Behind a robot's elbow, plugs and cable loops reach 35 mm out of the housing and need a closed lid against coolant splashes and knocks. Measured from the elbow axis and the arm's mid-plane, the lid seals on a 1 mm gasket whose rear face is 56 mm behind the axis, 86 mm wide and from 55 mm below to 61 mm above; M4 threads lie 35 mm to each side at 53 mm above, and 28 mm to each side at 50 mm below. Air fittings occupy the housing from 62.5 mm above the axis, the elbow swings between cheeks 110 mm apart, and 2,000 lids are needed a year. One cheek carries a stop lug, which reaches in to 46 mm from the mid-plane, between 55 and 79 mm from the axis, and the lid swings past it.

The lid carries no working load, so it can be a thin shell. I choose pressure die casting in A380, with a 2.5 mm wall and only the rim faced and drilled afterwards.

Its back lies 97 mm behind the elbow axis, which leaves 4.5 mm between the plugs and the inside. All sides taper toward the back, so the shell leaves the die freely, and the outer edges have a 7 mm radius against knocks. At 86 mm wide it has 12 mm to each cheek, but only 3 mm to the stop lug, so it can't grow wider on that side.

The full depth is 41 mm, and screws that long would be awkward. Each head therefore sits in an open channel in the shell, on a seat only 6 mm from the rim. The channels run out through the top and bottom, so they draw with the rest and a key reaches the screws from behind.

CAD program (CadQuery, mm):

```python
"""Elbow cap."""

import math
import cadquery as cq

SHELL = 2.5
DRAFT = math.tan(math.radians(1.5))
GASKET = 1
CLEAR = {2.5: 2.9, 3: 3.4, 4: 4.5, 5: 5.5, 6: 6.6}
ELBOW_BACK = -55
CAP_BACK, CAP_HALF, CAP_Z, CAP_SEAT = -97, 43, (-55, 61), -62
CAP_SCREWS = [(35, 53), (-35, 53), (-28, -50), (28, -50)]
CAP_RIM = ELBOW_BACK - GASKET


def drafted(y, z, radius, parting, end):
    """A slot from a screw out past the wall, widening with draft from the parting to the end."""
    length, wide = 0.4 * abs(z), radius + DRAFT * abs(end - parting)
    return (
        cq.Workplane("YZ", origin=(end, y, 1.2 * z))
        .slot2D(length + 2 * wide, 2 * wide, 90)
        .workplane(offset=parting - end)
        .slot2D(length + 2 * radius, 2 * radius, 90)
        .loft(ruled=True)
    )


def cap_body(inset):
    side = [(CAP_BACK, -42), (-30, CAP_Z[0] - 9), (-30, CAP_Z[1] + 3), (CAP_BACK, CAP_Z[1] - 4)]
    plan = [
        (-100, -CAP_HALF + 4 + inset),
        (CAP_RIM + 0.5 + inset, -CAP_HALF + inset),
        (CAP_RIM + 0.5 + inset, CAP_HALF - inset),
        (-100, CAP_HALF - 4 - inset),
    ]
    profile = cq.Workplane("XZ").polyline(side).close()
    if inset:
        profile = profile.offset2D(-inset)
    return (
        profile.extrude(50, both=True)
        .edges("<X").edges("<Z").fillet(16 - inset)
        .edges("<X").edges(">Z").fillet(36 - inset)
        .intersect(cq.Workplane("XY").polyline(plan).close().extrude(80, both=True))
        .edges("not(|Y or >X)").fillet(7 - inset)
    )


# The room inside, less the screw bosses
room = cap_body(SHELL)
for y, z in CAP_SCREWS:
    room = room.cut(drafted(y, z, 6, CAP_RIM + 4, CAP_BACK))

cap = cap_body(0).cut(room)
for y, z in CAP_SCREWS:
    cap = cap.cut(drafted(y, z, 4, CAP_SEAT, CAP_BACK - 1))

# Face the rim, then drill the screw holes
cap = cap.cut(cq.Workplane("YZ", origin=(CAP_RIM, 0, 3)).rect(96, 126).extrude(1))
result = (
    cap.copyWorkplane(cq.Workplane("YZ", origin=(CAP_RIM, 0, 0)))
    .pushPoints(CAP_SCREWS)
    .hole(CLEAR[4], CAP_RIM - CAP_SEAT + 0.5)
)
```
